Between the parachute bay and the battery bay of a small aircraft the thin body shells need a cross frame. It keeps the section in shape beside two large hatch openings and holds the front of the battery tray.

Heights are from the parting plane of the shells. Inside, the body is 167 mm wide here, 84.6 high above the plane and 68.5 deep below it, a rounded shape somewhat fuller than an ellipse. At each side the shells open into the wing stubs, from about 30 below the plane to 40 above it. The tray is 4 mm thick, its top 25 below the plane, and butts against the frame from behind. It carries 3.5 kg of batteries, which push it aft with 480 N at launch; a second frame at the rear shares this. The battery hatch has a tongue 16 wide that slips in just under the roof. The hatch's opening, about 80 wide at its front edge, begins over the middle of the frame's thickness. Cable bundles must pass at both sides. 200 a year.

The frame is flat and glued to the shells wherever they meet it, so it is laser cut from 6 mm plywood. That thickness gives the shells a real bonding edge. At the battery hatch only the front 3 mm of it lie under the shell; the rear 3 mm lie under the hatch and must stay free of glue. Its outline is what fits at both of its faces, because the body widens along those 6 mm, less 0.1 mm for glue.

One large window, 144 mm wide, opens the middle for cables and leaves a ring about 11 mm wide at the sides. Across the openings to the wing stubs, about 70 mm high, this ring stands free, with no shell to stiffen it. Below it a bar stands from 38 to 18 below the plane. The tray's front edge is bonded to this bar over its whole width, so the launch load enters the frame where it is deepest. A second window under the bar takes out wood that does little.

At the top a notch, 22 wide and 7 deep, lets the hatch's tongue in with 3 mm to spare on each side.

CAD program (CadQuery, mm):

```python
"""Hoop frame."""

import math
import cadquery as cq

BODY_ROWS = [(0, 59, 77, 45, 1.85, 2.3), (60, 63, 77, 52, 2.0, 2.3), (130, 68, 76, 64, 2.2, 2.3), (200, 73, 75, 73, 2.3, 2.3),
             (305, 81, 72, 82, 2.4, 2.3), (420, 88, 65, 89, 2.4, 2.3), (520, 85, 56, 87, 2.4, 2.3), (610, 72, 46, 77, 2.3, 2.3),
             (690, 53, 37, 61, 2.2, 2.2), (750, 39, 30, 47, 2.1, 2.1), (796, 29, 26, 33, 2.0, 2.0)]
BODY_END = BODY_ROWS[-1][0]
SHELL = 1.1
GLUE = 0.1
FRAME_T = 6
HOOP_Y = 352


def station(y):
    """A cross-section's frame: its x and y are x and z, and its z points forward."""
    return cq.Plane(origin=(0, y, 0), xDir=(1, 0, 0), normal=(0, -1, 0))


def mirrored(half):
    """A symmetric outline from its right half."""
    return [*half, *[(-x, y) for x, y in reversed(half) if x]]


def outline(points, radius):
    """A polygon with rounded corners."""
    return cq.Sketch().polygon([*points, points[0]]).vertices().fillet(radius)


def last_at(values, v):
    """The index of the last of these rising values that is not above v."""
    return sum(1 for value in values if value <= v) - 1


def arch(y, half, high, power):
    """Half a superellipse across the body at y. A negative height hangs it downward."""
    turns = [k * math.pi / 400 for k in range(401)]
    fine = [cq.Vector(half * math.copysign(abs(math.cos(t)) ** (2 / power), math.cos(t)), y, high * abs(math.sin(t)) ** (2 / power) if 0 < k < 400 else 0) for k, t in enumerate(turns)]
    run = [0]
    for a, b in zip(fine, fine[1:]):
        run.append(run[-1] + (b - a).Length)
    spots = [(last_at(run, run[-1] * k / 12), run[-1] * k / 12) for k in range(1, 12)]
    points = [fine[0], *(fine[i] + (fine[i + 1] - fine[i]) * ((s - run[i]) / (run[i + 1] - run[i])) for i, s in spots), fine[-1]]
    ways = [cq.Vector(-0.05, 0, way * math.copysign(1, high)).normalized() * (run[-1] / 12) for way in (1, -1)]
    return cq.Edge.makeSpline(points, tangents=ways, parameters=[float(k) for k in range(13)], scale=False)


def closed(curve):
    """The curve, closed by a straight line."""
    return cq.Wire.assembleEdges([curve, cq.Edge.makeLine(curve.endPoint(), curve.startPoint())])


def body_row(y, wall=0.0):
    """Half width, depth, height and fullness of the body at y, on curves that never overshoot the rows."""
    rates = [[(v - u) / (b[0] - a[0]) for u, v in zip(a, b)] for a, b in zip(BODY_ROWS, BODY_ROWS[1:])]
    slopes = [rates[0], *([2 * p * q / (p + q) if p * q > 0 else 0 for p, q in zip(a, b)] for a, b in zip(rates, rates[1:])), rates[-1]]
    k = min(max(last_at([r[0] for r in BODY_ROWS], y), 0), len(rates) - 1)
    h = BODY_ROWS[k + 1][0] - BODY_ROWS[k][0]
    t = (y - BODY_ROWS[k][0]) / h
    row = [(1 + 2 * t) * (1 - t) ** 2 * a + t * (1 - t) ** 2 * h * p + t * t * (3 - 2 * t) * b + t * t * (t - 1) * h * q
           for a, b, p, q in zip(BODY_ROWS[k], BODY_ROWS[k + 1], slopes[k], slopes[k + 1])]
    return [*(v - wall for v in row[1:4]), *row[4:]]


def crown(y):
    return body_row(y)[2]


def body_arch(y, row, side):
    half, deep, high, above, below = row
    return arch(y, half, high, above) if side == 1 else arch(y, half, -deep, below)


def fuselage(half, wall=0.0):
    """The upper (1) or lower (-1) half of the body without its stubs."""
    stations = [BODY_END * k / 14 for k in range(15)]
    return cq.Solid.makeLoft([closed(body_arch(y, body_row(y, wall), half)) for y in stations])


def cut_at(solid, plane):
    """The section of this solid, in the plane's own coordinates."""
    section = cq.Face.makePlane(3000, 3000, plane.origin, plane.zDir).intersect(solid)
    return section.Faces()[0].moved(cq.Location(plane).inverse)


def frame_half(y, half):
    """Half a frame blank that fits the body at both faces of the frame."""
    body = fuselage(half, SHELL + GLUE)
    front, back = [cut_at(body, station(face)) for face in (y, y + FRAME_T)]
    face = front.intersect(back).clean().Faces()[0]
    return cq.Workplane(obj=cq.Solid.extrudeLinear(face, cq.Vector(0, 0, FRAME_T)))


windows = [(mirrored([(72, -18), (72, 22), (50, 55), (30, 68)]), 10), (mirrored([(22, -59), (54, -38)]), 6), (mirrored([(11, crown(HOOP_Y) - 8), (11, 100)]), 1)]

piece = frame_half(HOOP_Y, 1).union(frame_half(HOOP_Y, -1))
for points, radius in windows:
    piece = piece.cut(cq.Workplane("XY").placeSketch(outline(points, radius)).extrude(FRAME_T))

result = piece
```
